- Holds a sliding drawer shut, and again fully open, with a click. It should let go at roughly 10 N, well below a firm 30 N pull.
- Datum: table level, in the plane of the machine's front face, on the catch's centre line; y back, z up.
- It stands on a steel floor at z 10, with M3 nuts at y 66 and 75.
- Two plastic cams under the drawer pass over it. Each is a V pointing down, lowest at z 17.3, with flanks at 36°. The shut drawer's cam rests at y 26.6, the open drawer's at y 17.4.
- The drawer's floor passes above at z 22.3. With the drawer shut, a strap lies ahead of y 13.2, up to z 12.4.
- Dry office; 1,500 a year.

The two cam positions lie 4.6 mm either side of y 22, so one crest at y 22 holds the drawer at both ends. I make it a leaf of hard 301 strip, 12 × 0.8 mm, laser-cut and bent over a mandrel. The inside radius is 3.2 mm, four thicknesses, because hard strip cracks in tight bends.

The crest's top stands at about z 19.5, so a passing cam presses it down 2.2 mm. The floor carries the leaf as far as the bend at y 59, so about 37 mm are free:

- stiffness 3 × 193,000 × 0.51/37³ = 5.8 N/mm, so about 13 N upward at the crest;
- the pull peaks where the 36° flank runs into the crest's rounding, with the leaf 1.5 mm down and 8.7 N upward: with friction of 0.2, about 9 N to pull the drawer free;
- stress 13 × 37/1.28 = 380 MPa, low for spring-hard strip.

The front end slopes down again to y 14.5, so cams ride on from either side and the tip clears the strap.

The part in CadQuery (millimetres):

```python
"""Catch spring."""

import cadquery as cq

SHEET = 1
FLOOR_Z = 9
FLOOR = FLOOR_Z + SHEET
M3_CLEAR = 3.4
CATCH_Y = 22
CATCH_T = 0.8
CATCH_W = 12
CATCH_SCREWS = (66, 75)
SIDES = (-1, 1)


def fold(width, points, t=SHEET, r=None):
    """Folded sheet along a mid-line in y and z, centred on x = 0, with bends of inside radius r (one thickness if left out)."""
    line = [cq.Vector(*p) for p in points]
    normals = [cq.Vector(a.y - b.y, b.x - a.x).normalized() for a, b in zip(line, line[1:])]
    shifts = [normals[0], *((m + n) * (1 / (1 + m.dot(n))) for m, n in zip(normals, normals[1:])), normals[-1]]
    faces = {s: [p + v * (s * t / 2) for p, v in zip(line, shifts)] for s in SIDES}
    section = [(p.x, p.y) for p in faces[-1] + faces[1][::-1]]
    body = cq.Workplane("YZ").polyline(section).close().extrude(width / 2, both=True)
    for k, (m, n) in enumerate(zip(normals, normals[1:]), 1):
        inside = 1 if m.cross(n).z > 0 else -1
        for s, radius in ((inside, r or t), (-inside, (r or t) + t)):
            corner = faces[s][k]
            body = (
                body.edges("|X")
                .edges(cq.selectors.NearestToPointSelector((0, corner.x, corner.y)))
                .fillet(radius)
            )
    return body


z = FLOOR + CATCH_T / 2
leaf = fold(
    CATCH_W,
    [
        (CATCH_SCREWS[1] + 5, z),
        (CATCH_SCREWS[0] - 7, z),
        (CATCH_Y + 9, z + 3),
        (CATCH_Y, z + 9.6),
        (CATCH_Y - 7.5, z + 4.1),
    ],
    CATCH_T,
    4 * CATCH_T,
)
holes = (
    cq.Workplane("XY", origin=(0, 0, z))
    .pushPoints([(0, y) for y in CATCH_SCREWS])
    .circle(M3_CLEAR / 2)
    .extrude(2, both=True)
)

result = leaf.cut(holes)
```
